Design the panel that carries a breaker on its front and the bus connector behind it, in a box 355 mm wide and 368 high. X and Z start at the box's lower left corner, seen from the front.
- Side walls: 24 mm flanges behind the panel; their bends end 3 mm in from each side. M6 screws at X 13.5 and 341.5, Z 333.
- Cabinet: M6 retaining screws at the same X, Z 35, through 7 mm flange holes.
- Top and bottom pans: edges just ahead of the panel, which support it against forward push.
- Breaker: four M4 screws from the front, X 55.95 and 94.05, Z 176.85 and 307.15.
- Connector: M5 screws from behind at X 113 and 185, Z 241, seating 12 mm behind the panel's front. Plugging in pushes 360 N forward.
- Three 5.4 mm leads at X 84, 104 and 124, Z 342, 5 mm clear of metal. Their insulating holder takes M4 screws at X 68 and 140.
- Indoors; 3,000 a year.

Everything heavy hangs on this panel, and the plug-in push bends it between the two pans. As a beam it sees 360 x 241 x 127 / 368 = 29.9 N m. Through the two connector holes the section is 334 x 2.5² / 6 = 348 mm³, so 2.5 mm sheet reaches about 86 MPa. At 1.5 mm the figure would be 239 MPa, more than DC01 can be relied on to hold.

It is a flat laser-cut blank, painted. Its 348 mm width clears the wall bends by 0.5 mm a side, and its full 368 mm height puts both ends behind the pans.

Six 5.4 mm holes take clinch nuts and two of 7.1 mm take pressed standoffs, so no screw needs a loose nut held on the far side. The lower corner holes are 8 mm, wider than the 7 mm holes behind, so the panel does not fight the cabinet's screws. The 56 x 16 mm lead window leaves 5.3 mm round the leads.

There are also 21 spare holes of 4 and 5 mm.

The part in build123d (millimetres):

```python
"""Back plate, drawn flat: x is the brief's X, y is its Z, and z runs from the back face to the front."""

from build123d import *

ADD = Mode.ADD
CUT = Mode.SUBTRACT
DRAFT = 1
EDGE_BREAK = 0.3  # on outline, lead window and spare holes, both sides; holes for nuts, standoffs and screws stay square
BOX_W = 355
BOX_H = 368
BACK_T = 2.5
CORNER_X = 13.5
CORNER_Z = 35
SPARE_HOLES = {5: [(161, 315), (315, 315), (220, 325), (282, 325), (220, 261), (282, 261), (237, 211), (185, 56), (288, 56), (211, 45), (262, 45)],
               4: [(35, 115), (114, 115), (37, 100), (101, 100), (149, 83), (130, 73), (37, 49), (101, 49), (35, 42.5), (114, 42.5)]}
LEAD_X = 104
LEAD_Z = 342
LEAD_SCREWS = 72
STAB_X = 149
STAB_Z = 241
STAB_PITCH = 72
POSTS = (-STAB_PITCH / 2, STAB_PITCH / 2)
CASE_X, CASE_Z = 75, 242
PITCH = 38.1
PARTITIONS = (-PITCH / 2, PITCH / 2)
MOUNTS = [(x, y) for x in PARTITIONS for y in (-65.15, 65.15)]  # 100 A frame fixing, 38.1 x 130.3


def drafted(sketch, z0, z1, mode=ADD, draft=DRAFT):
    """The sketch at z0, narrowing toward z1."""
    for face in sketch.faces():
        face = face if face.normal_at().Z > 0 else -face
        solid = extrude(face, abs(z1 - z0), taper=draft, mode=Mode.PRIVATE)
        add(Pos(Z=z0) * (solid if z1 > z0 else solid.mirror(Plane.XY)), mode=mode)


def block(x0, x1, y0, y1, z0, z1, mode=ADD, r=0, draft=DRAFT):
    with BuildSketch() as plan, Locations(((x0 + x1) / 2, (y0 + y1) / 2)):
        Rectangle(abs(x1 - x0), abs(y1 - y0))
        if r:
            fillet(plan.vertices(), r)
    drafted(plan.sketch, z0, z1, mode, draft)


def rod(points, d, lo, hi, mode=ADD, plane=Plane.XY):
    with BuildSketch(plane.offset(lo)) as plan, Locations(*points):
        Circle(d / 2)
    extrude(plan.sketch, hi - lo, dir=plane.z_dir, mode=mode)


def holes(points, d, plane=Plane.XY):
    rod(points, d, -500, 500, CUT, plane)


def slab(x0, x1, y0, y1, z0, z1, mode=ADD, r=0):
    block(x0, x1, y0, y1, z0, z1, mode, r, draft=0)


def back_plate():
    with BuildPart() as p:
        slab(3.5, BOX_W - 3.5, 0, BOX_H, 0, BACK_T, r=2)  # its ends lie behind the pans, which take the push of the stabs
        for d, places in SPARE_HOLES.items():
            holes(places, d)
        holes(CORNERS, 6.6)
        holes([(x, CORNER_Z) for x, _ in CORNERS], 8)
        holes(PLATE_NUTS, 5.4)
        holes([(STAB_X + x, STAB_Z) for x in POSTS], 7.1)
        slab(LEAD_X - 28, LEAD_X + 28, LEAD_Z - 8, LEAD_Z + 8, 0, BACK_T, CUT, r=7)  # lead window
    return p.part


PLATE_NUTS = [(CASE_X + x, CASE_Z + y) for x, y in MOUNTS] + [(LEAD_X + s * LEAD_SCREWS / 2, LEAD_Z) for s in (-1, 1)]
CORNERS = [(x, BOX_H - CORNER_Z) for x in (CORNER_X, BOX_W - CORNER_X)]
sheet = back_plate()
t = BACK_T
open_holes = SPARE_HOLES

corners = sheet.edges().filter_by(lambda edge: abs(edge.length - t) < 0.001)
cuts = sheet.faces().filter_by(lambda face: any(edge in corners for edge in face.edges()))
rims = [edge for edge in cuts.edges() if edge not in corners and (not edge.is_closed or round(2 * edge.radius, 1) in open_holes)]

result = chamfer(rims, EDGE_BREAK)
```
